When a robot's control fails, its arm runs into polyurethane buffers on the column. This part holds one buffer and passes the blow on.

The buffer is a bought bush, 30 mm bore, 44 outside and 50 long. It stands on the column's machined face. The column has a blind seat below it, 30 mm in diameter and 30 deep, with an M8 thread 15 mm deep in its floor.

At full drive torque the arm presses with 48 kN, centred 36 mm above the face. The weight of a full load can add 15 kN; the part may then bend, but not break. The buffer must not slip off, and it should be able to give about 3 mm before metal meets metal. It has to be replaceable on site. Each robot has four, so we need 1,600 a year.

The load acts on a short cantilever, so bending at the column's face decides. The pin fills the 30 mm seat and carries a 9 mm bore for its screw: 48 kN x 36 mm / 2,630 mm³ = 660 MPa. That calls for 42CrMo4, which yields at about 750 when hardened and tempered. With the weight it is 860, so the pin may then bend and is replaced.

It is turned from bar in two chuckings. The shank is 29.95 mm, to slip into seat and buffer, and 80 mm long: 30 in the column and 50 through the bush.

A 38 mm head keeps the buffer on. It is 6 mm smaller than the bush, which leaves the 3 mm of squeeze; beyond that the head takes load further out, and the pin may bend. One M8 screw through the middle holds everything. Its head sits 18 mm deep in a 15 mm counterbore, out of the arm's way, and the wider bore ends 38 mm above the face, clear of the most heavily bent section.

The part in FreeCAD (millimetres):

```python
"""Stop pin."""

import FreeCAD as App
import Part
from FreeCAD import Vector

PLAY = 0.05  # taken off a shaft that slips into its bore
CLEARANCE = {3: 3.4, 4: 4.5, 5: 5.5, 6: 6.6, 8: 9, 10: 11, 12: 13.5, 16: 17.5, 24: 26}
HEAD = {3: 5.5, 4: 7, 5: 8.5, 6: 10, 8: 13, 10: 16, 12: 18, 16: 24}  # ISO 4762
BUFFER_LENGTH = 50
STOP_PIN_D = 30
STOP_PIN_SUNK = 30
STOP_PIN_HEAD = (38, 6)
STOP_PIN_SEAT = 38


def stop_pin_section(sunk, seat, size=0.8):
    """A half section, (diameter, z) anticlockwise, with its outside corners broken."""
    bore, shank, top = CLEARANCE[8], STOP_PIN_D - PLAY, BUFFER_LENGTH + STOP_PIN_HEAD[1]
    head, recess = STOP_PIN_HEAD[0], HEAD[8] + 2
    return [
        (bore, -sunk + size),
        (bore + 2 * size, -sunk),
        (shank - 2 * size, -sunk),
        (shank, -sunk + size),
        (shank, BUFFER_LENGTH),
        (head - 2 * size, BUFFER_LENGTH),
        (head, BUFFER_LENGTH + size),
        (head, top - size),
        (head - 2 * size, top),
        (recess + 2 * size, top),
        (recess, top - size),
        (recess, seat),
        (bore + 2 * size, seat),
        (bore, seat - size),
    ]


def turned(profile):
    points = [Vector(d / 2, 0, z) for d, z in profile]
    section = Part.Face(Part.makePolygon(points + points[:1]))
    return section.revolve(Vector(0, 0, 0), Vector(0, 0, 1), 360)


def make_stop_pin():
    return turned(stop_pin_section(STOP_PIN_SUNK, STOP_PIN_SEAT))


result = make_stop_pin()
Part.show(result)
```
